A robot's turret turns on a cast iron base, and a fitter sets its zero by sliding a 5 mm wide key inwards through a lug on the turret until the key's point meets a line on the base; we need the part that carries this line, 300 a year. It sits on a painted, upright flat 191 mm from the turning axis, which runs from 182 to 214 mm above the floor and is at least 20 mm wide. The key lies 192 to 197 mm above the floor, the lug's underside is at 192 mm and its inner face passes 204 mm from the axis, and the line must also show below the lug, be no wider than 0.1° seen from the axis, and survive glaze spray and wiping.

The line has to be fine, permanent and visible in two places: behind the key and under the lug. I cut a plate of 10 × 18 mm from 1 mm stainless steel 304, which needs no paint that could fill or wear off. The laser that cuts the outline also engraves the line, so the two stay true to each other.

The line is 0.2 mm wide, which at 192 mm from the axis is 0.06°. It is 0.3 mm deep, so wiping doesn't remove it, and 0.7 mm of steel is left beneath. It is 14 mm long. With the plate centred 194 mm above the floor, it runs from 187 to 201 mm: it covers the key's whole height and shows for 5 mm below the lug.

The plate's face stands 12 mm clear of the lug. There are no screw holes, as it carries no load and is bonded on. Its corners have a 1 mm radius, and tumbling takes off the sharp edges.

The model, in build123d:

```python
"""Home mark. The origin is the middle of its back, 191 mm from the turning axis and 194 mm above the floor.
z points away from the turning axis, and the line runs along y, which is upright on the base."""

from build123d import *

X = Vector(1, 0, 0)
Z = Vector(0, 0, 1)
MARK = (10, 18, 1)


def along(way, at=(0, 0, 0), turn=0):
    """A location at the given point, with its z along way."""
    return Location(Plane(Vector(at), x_dir=Z if abs(way.X) > 0.5 else X, z_dir=way)) * Rot(0, 0, turn)


def pad(centre, way, long, wide, r):
    """A rectangle with round corners; long lies along x, or along z on a face across x."""
    flat = Face.make_rect(long, wide)
    return (flat.fillet_2d(r, flat.vertices()) if r else flat).moved(along(way, centre))


def draw(face, way, amount, taper=0.0, mode=Mode.ADD):
    """Extrudes a face along way; with taper it narrows as it goes."""
    extrude(face if face.normal_at().dot(way) > 0 else -face, amount=amount, taper=taper, mode=mode)


with BuildPart() as mark:
    draw(pad((0, 0, 0), Z, *MARK[:2], 1), Z, MARK[2])
    draw(pad((0, 0, MARK[2]), Z, 0.2, MARK[1] - 4, 0), -Z, 0.3, mode=Mode.SUBTRACT)

result = mark.part
```
